Two a year are needed of the carrier for radios, computers and two ejector rails of a 200 mm cube satellite, loaded to 10 g at launch. From the centre of its inner face (x along the rails, rear negative; y up; z outward): rails 10 x 10 x 220, outer faces at y ±100 and z 60; panels seat at z 58, x ±98 and y ±98, on M2.5 screws, four of which also hold whip antennas at the rear; a payload shelf takes M3 at x 0, ±60 and 3 mm dowels at x ±30, y -82; braces lie on walls at x ±90 and y 90, screwed at z 8; M2.5 patterns hold radios, 44 x 64 about (-57, -41) and (0, -41), 39 x 64 about (57, -41), and computers, 90 x 46 about (0, 38), whose power board has five more props at (±20, 15), (0, 61) and (±76, 61); cables cross at y 74. In each rear rail end, at y ±94.2, z 55, a 5.3 mm rod on a spring needs 64.5 mm of depth and slides 3.5 mm, stopped by its 4 mm cross pin, which points inward, 50 mm from the rail's end when the rod is out. There the pin's 7.2 mm head presses a microswitch, held outside the wall by two M2 screws at x -68.9, z 43 ± 3.25, with 0.6 mm of shift each way.

The two rails must keep their distance, so tray and rails are one piece, milled from 6061-T6. Two a year would never repay a casting pattern.

The main pocket is 53 mm deep with 6.5 mm corners, so a 12 mm cutter reaches it at under five diameters. It leaves 4 mm walls and a 5 mm floor, which gives the M2.5 screws two diameters of thread. Posts 11 mm square at the corners give the end screws nearest the bay 7 mm of thread.

Windows in walls and floor take out weight, and a slot of 166 x 18 mm lets the cables into the bay.

Each rod runs in a 5.5 mm bore, which leaves 1.45 mm of metal on its thinnest side, where the rail stands free beyond the tray. A 7.5 mm cross hole gives the 4 mm pin its 3.5 mm and stops it at both ends. Bare aluminium rails can gall or cold-weld to the ejector under launch vibration, so that the satellite sticks. The rails are therefore hard anodised, about 0.025 mm thick, with threads and bores masked. Half of that grows outward, so a rail's face gains only some 0.012 mm. The satellite's other two rails need the same coat, and their designer is asked for it.

The model, in CadQuery:

```python
"""Computer tray."""

import math
import cadquery as cq

PITCH = {2.5: 0.45}
CLEARANCE = {3: 3.4}
LEAD_IN = 0.3
DRILL_POINT = 140
HALF = 100
SKIN = 2
RAIL, RAIL_LENGTH, RAIL_BEVEL = 10, 220, 1  # the rails are hard anodised, 0.025 thick, with threads and bores masked
INNER = HALF - SKIN
SCREW_LINE, SCREW_DEPTH = 94, 7
BAY = 80
TRAY_DEPTH = INNER - BAY / 2
TRAY_OUTSIDE, TRAY_WALL, TRAY_FLOOR, TRAY_RIM, TRAY_RADIUS = 180, 4, 5, 8, 6.5
TRAY_POST, TRAY_BOSS = 11, 10
WALL_WINDOW, WALL_WINDOW_AT, WALL_WINDOW_RADIUS = (64, 24), (39, 23), 5.5
HARNESS_SLOT, HARNESS_SLOT_Y = (166, 18), 74
TIE_SCREWS, TIE_DOWELS, TIE_Y, DOWEL = (-60, 0, 60), (-30, 30), -82, (3, 10)
BRACE_SPAN = 96
BRACE_SCREWS = 36
BRACE_DOWEL = (3, 8)
CROSS_TIE_SCREWS = 16
END_SCREWS = [(SCREW_LINE, 30), (SCREW_LINE, 86.5), (47, SCREW_LINE)]  # one quarter of the front and the rear
SIDE_SCREWS = (-81, 0, 81)
DECK_SCREW_MIDDLE = 86
DECK_SCREW_FRONT = 78
WHIP_FOOT_AT = (78, 89)
WHIP_SCREW = 6
COMPUTER_Y = 38
COMPUTER_SCREWS = (90, 46)
POWER_PROPS = [(-20, 15), (20, 15), (0, 61), (-76, 61), (76, 61)]
RADIOS, RADIO_Y = {"UHF": -57, "S-band": 0, "GPS": 57}, -41
RADIO_SCREWS = (44, 64)
GPS_SCREWS = (39, 64)
ROD_Y = 94.2
ROD_BORE = 5.5
ROD_BORE_DEPTH = 64.5
STROKE = 3
OVERTRAVEL = 0.5
STRIKER = 7.2
STRIKER_NECK = (4, 4.5)
STRIKER_AT = 50
STRIKER_HOLE = STRIKER_NECK[0] + STROKE + OVERTRAVEL
SWITCH_DROP, SWITCH_SCREWS, SWITCH_SCREW_AT = 12, 6.5, 5  # Omron D2F
SWITCH_GAP = 0.3
SWITCH_HOLE = 3.2
REAR = -1  # the sign of x at the whip antennas' end
UP = (True, True, False)


def corners(width, length):
    return [(x * width / 2, y * length / 2) for x in (-1, 1) for y in (-1, 1)]


def level(u):
    return u - BAY / 2


def floor_plane(z):
    return cq.Workplane("XY", origin=(0, 0, z))


def wall_plane(nx, ny, distance):
    """A wall seen from outside: x to the right, y up from the tray's underside."""
    return cq.Workplane(cq.Plane(origin=(nx * distance, ny * distance, 0), xDir=(-ny, nx, 0), normal=(nx, ny, 0)))


def drilled(part, plane, points, d, depth):
    return part.copyWorkplane(plane).pushPoints(points).hole(d, depth)


def tapped(part, plane, points, size, depth):
    """A blind thread, with the tap drill's run-out below it."""
    part = drilled(part, plane, points, size, depth)
    return drilled(part, plane, points, size - PITCH[size], depth + 2 * PITCH[size])


def seated(part, plane, points, d, depth):
    """A bore for a fit, with a lead-in at its mouth."""
    return part.copyWorkplane(plane).pushPoints(points).cskHole(d, d + 2 * LEAD_IN, 90, depth)


def pocket(part, plane, points, size, radius, depth):
    outline = cq.Sketch().rect(*size).vertices().fillet(radius).reset()
    return part.copyWorkplane(plane).pushPoints(points).placeSketch(outline).cutBlind(-depth)


def inside_corner(edge):
    """An upright edge where a post or a boss meets the wall."""
    middle = edge.Center()
    return any(abs(abs(u) - TRAY_OUTSIDE / 2) < 0.01 for u in (middle.x, middle.y))


def rail_bevel(edge):
    """The ends of the rails, and their outer top edges."""
    middle = edge.Center()
    end = abs(middle.x) > RAIL_LENGTH / 2 - 0.01
    running = middle.z > TRAY_DEPTH + SKIN - 0.01 and abs(middle.y) > HALF - 0.01
    return end or running


STACK_POSTS = [(x, COMPUTER_Y + y) for x, y in corners(*COMPUTER_SCREWS)]
RADIO_MOUNTS = [(u + x, RADIO_Y + y) for name, u in RADIOS.items() for x, y in corners(*(GPS_SCREWS if name == "GPS" else RADIO_SCREWS))]
ROD_Z = TRAY_DEPTH + SKIN - RAIL / 2
WHIP_SCREWS = [(WHIP_FOOT_AT[0] + step, WHIP_FOOT_AT[1] - step) for step in (-WHIP_SCREW, WHIP_SCREW)]

# the cage with its two rails
rim = TRAY_DEPTH - TRAY_RIM
cage = (
    cq.Workplane("XY")
    .box(TRAY_OUTSIDE, TRAY_OUTSIDE, rim, centered=UP)
    .union(
        cq.Workplane("XY")
        .rarray(2 * INNER - TRAY_POST, 2 * INNER - TRAY_POST, 2, 2)
        .box(TRAY_POST, TRAY_POST, rim, centered=UP)
    )
    .edges("|Z")
    .filter(inside_corner)
    .fillet(TRAY_RADIUS)
)
reach = INNER - WHIP_SCREWS[1][1] + TRAY_BOSS / 2
bosses = (
    floor_plane(rim - TRAY_BOSS)
    .box(TRAY_OUTSIDE, TRAY_OUTSIDE, TRAY_BOSS, centered=UP)
    .union(floor_plane(rim - TRAY_BOSS).box(TRAY_BOSS, 2 * INNER, TRAY_BOSS, centered=UP))
    .union(
        floor_plane(rim - TRAY_BOSS)
        .rarray(2 * INNER - reach, 2 * INNER - TRAY_POST, 2, 2)
        .box(reach, TRAY_POST, TRAY_BOSS, centered=UP)
    )
    .edges("|Z")
    .filter(inside_corner)
    .fillet(TRAY_RADIUS)
)
rails = (
    floor_plane(rim)
    .pushPoints([(0, -HALF + RAIL / 2), (0, HALF - RAIL / 2)])
    .box(RAIL_LENGTH, RAIL, RAIL, centered=UP)
)
tray = (
    cage.union(bosses)
    .union(floor_plane(rim).box(2 * INNER, 2 * INNER, TRAY_RIM, centered=UP))
    .union(rails)
    .edges()
    .filter(rail_bevel)
    .chamfer(RAIL_BEVEL)
)

tray = pocket(tray, floor_plane(TRAY_DEPTH), [(0, 0)], [TRAY_OUTSIDE - 2 * TRAY_WALL] * 2, TRAY_RADIUS, TRAY_DEPTH - TRAY_FLOOR)
windows = [(side * WALL_WINDOW_AT[0], WALL_WINDOW_AT[1]) for side in (-1, 1)]
for nx, ny in ((0, -1), (1, 0), (0, 1), (-1, 0)):
    tray = pocket(tray, wall_plane(nx, ny, TRAY_OUTSIDE / 2), windows, WALL_WINDOW, WALL_WINDOW_RADIUS, TRAY_WALL)
tray = pocket(tray, floor_plane(TRAY_FLOOR), [(0, HARNESS_SLOT_Y)], HARNESS_SLOT, TRAY_RADIUS, TRAY_FLOOR)

# threads for the panels
tray = drilled(tray, floor_plane(TRAY_DEPTH), [(u, v) for u in (-SCREW_LINE, SCREW_LINE) for v in SIDE_SCREWS], 2.5, TRAY_RIM)
end_screws = [(side * v, level(u)) for u, v in END_SCREWS for side in (-1, 1)]
deck = [(DECK_SCREW_MIDDLE, 0), (DECK_SCREW_FRONT, -SCREW_LINE), *WHIP_SCREWS]
for side in (-1, 1):
    tray = tapped(tray, wall_plane(side, 0, INNER), end_screws, 2.5, SCREW_DEPTH)
    deck_screws = [(-side * REAR * v, level(u)) for u, v in deck]
    tray = tapped(tray, wall_plane(0, side, INNER), deck_screws, 2.5, SCREW_DEPTH)

# screws and dowels of the payload support
tray = drilled(tray, floor_plane(TRAY_FLOOR), [(x, TIE_Y) for x in TIE_SCREWS], CLEARANCE[3], TRAY_FLOOR)
tray = seated(tray, cq.Workplane("YX"), [(TIE_Y, x) for x in TIE_DOWELS], DOWEL[0] + 0.03, TRAY_FLOOR)

# and of the braces on the front, rear and top walls
front, back, top = (wall_plane(nx, ny, TRAY_OUTSIDE / 2) for nx, ny in ((-REAR, 0), (REAR, 0), (0, 1)))
brace_z = level(BRACE_SPAN / 2)
for wall, screws in ((front, BRACE_SCREWS), (back, BRACE_SCREWS), (top, CROSS_TIE_SCREWS)):
    tray = drilled(tray, wall, [(-screws / 2, brace_z), (screws / 2, brace_z)], 2.5, TRAY_WALL)
for wall in (front, top):
    tray = seated(tray, wall, [(0, brace_z)], BRACE_DOWEL[0] + 0.03, TRAY_WALL)

# the floor under the radios and the computer
tray = pocket(tray, floor_plane(TRAY_FLOOR), [(x, RADIO_Y) for x in RADIOS.values()], (28, 50), TRAY_RADIUS, TRAY_FLOOR)
tray = pocket(tray, floor_plane(TRAY_FLOOR), [(x, COMPUTER_Y) for x in (-66, -22, 22, 66)], (32, 34), TRAY_RADIUS, TRAY_FLOOR)
tray = drilled(tray, floor_plane(TRAY_FLOOR), STACK_POSTS + POWER_PROPS + RADIO_MOUNTS, 2.5, TRAY_FLOOR)

# rods, their strikers and the switches on the wall beside them
tray = seated(tray, wall_plane(-1, 0, RAIL_LENGTH / 2), [(-ROD_Y, ROD_Z), (ROD_Y, ROD_Z)], ROD_BORE, ROD_BORE_DEPTH)
drill_tip = STRIKER_HOLE / 2 * math.tan(math.radians(90 - DRILL_POINT / 2))
striker_hole = (
    cq.Workplane("XZ")
    .polyline([(0, 0), (STRIKER_HOLE / 2, 0), (STRIKER_HOLE / 2, RAIL / 2), (0, RAIL / 2 + drill_tip)])
    .close()
    .revolve(360, (0, 0, 0), (0, 1, 0))
)
striker_x = -RAIL_LENGTH / 2 + STRIKER_AT + (STROKE + OVERTRAVEL) / 2
switch_x = -RAIL_LENGTH / 2 + STRIKER_AT - STRIKER / 2 - SWITCH_GAP
for side in (-1, 1):
    tray = tray.cut(striker_hole.translate((striker_x, side * ROD_Y, ROD_Z - RAIL / 2)))
    switch_screws = [(-side * (switch_x - SWITCH_SCREW_AT), ROD_Z - SWITCH_DROP + z) for z in (-SWITCH_SCREWS / 2, SWITCH_SCREWS / 2)]
    tray = drilled(tray, wall_plane(0, side, TRAY_OUTSIDE / 2), switch_screws, SWITCH_HOLE, TRAY_WALL)

result = tray
```
